A small motor beside a surgical zoom lens turns the lens's outer tube by a round belt. The bracket holds the motor and shields the belt.

1. Datum: the optical axis and the front face of a 30 mm flange at the lens's rear. In front of the flange is a fixed 26.96 mm seat, free for 12.1 mm. There the turning tube begins, 30 mm across. Seat and flange are one piece, which unscrews from the lens to the rear, so the bracket is put on the seat first and goes to the lens with it.
2. Motor: 10 mm across, 34 mm long, parallel to the axis at 23.5 mm. Its front face is 33 mm ahead of the flange.
3. Belt plane: 40.5 mm ahead of the flange. The belt stands 16.4 mm from the axis, and the motor's pulley is 12.5 mm across.
4. The belt is already on the tube when the bracket goes on, and must then be hooked over the pulley.
5. Belt pull: about 4 N. M4 set screws lock bracket and motor; the motor's has a soft plastic thrust pad, which spares its thin case.
6. The mill has three axes. Gas sterilised; five a year.

With a three-axis mill I want everything that matters cut from one side. The bracket is a block with round ends, 65 x 50 mm and 47 mm long, hollowed from its front end. The 27 mm seat and the 10 mm motor bore are made in the same set-up, so their 23.5 mm spacing and parallelism come from the machine.

The rear wall is 12 mm thick, all that the fixed seat offers but for 0.1 mm of play for the turning tube, and both bores are in it with 5 mm of aluminium between them. An M4 screw from the outside locks each one.

The side walls are 6 mm thick. They clear the tube by 4 mm and the belt by 2.6 mm, and reach 6.5 mm past the belt's plane to shield it. One long side is open for 28 mm, which makes the section a C, so the belt can be hooked over the pulley after the bracket is on. These walls carry none of the belt's pull: its 4 N go through the motor into the rear wall, 28.5 mm behind the belt's plane, and are nothing to it.

CAD program (build123d, mm):

```python
"""Zoom bracket. A C round the turning tube and the motor; its back wall holds the motor and sits on the fixed seat.
The optical axis is z. z = 0 is the open front end, and the flange's front face is at z = 47."""

from build123d import *

ZOOM_LAND_D = 27
ADAPTER_D = ZOOM_LAND_D
C_L = 47
C_W = 50
C_H = 65
C_WALL = 6
C_BACK = 12
C_MOUTH = 28
ZOOM_MOTOR_D = 10
ZOOM_MOTOR_OFFSET = 23.5
LOW = (Align.CENTER, Align.CENTER, Align.MIN)
CUT = Mode.SUBTRACT


def radial(r, z, turn=0):
    """The place on a cylinder of radius r whose z points outward."""
    return Rot(0, 0, turn) * Pos(r, 0, z) * Rot(0, 90, 0)


middle = (C_W - C_H) / 2
with BuildPart() as bracket:
    with BuildSketch():
        with Locations((middle, 0)):
            SlotOverall(C_H, C_W)
        Circle(ADAPTER_D / 2, mode=CUT)
        with Locations((-ZOOM_MOTOR_OFFSET, 0)):
            Circle(ZOOM_MOTOR_D / 2, mode=CUT)
    extrude(amount=C_L)
    with BuildSketch():
        with Locations((middle, 0)):
            SlotOverall(C_H - 2 * C_WALL, C_W - 2 * C_WALL)
            Rectangle(C_MOUTH, C_W, align=(Align.CENTER, Align.MIN))
    extrude(amount=C_L - C_BACK, mode=CUT)
    with Locations(radial(0, C_L - C_BACK / 2, -90), radial(ZOOM_MOTOR_OFFSET, C_L - C_BACK / 2, 180)):
        Cylinder(2, C_W, align=LOW, mode=CUT)

result = bracket.part
```
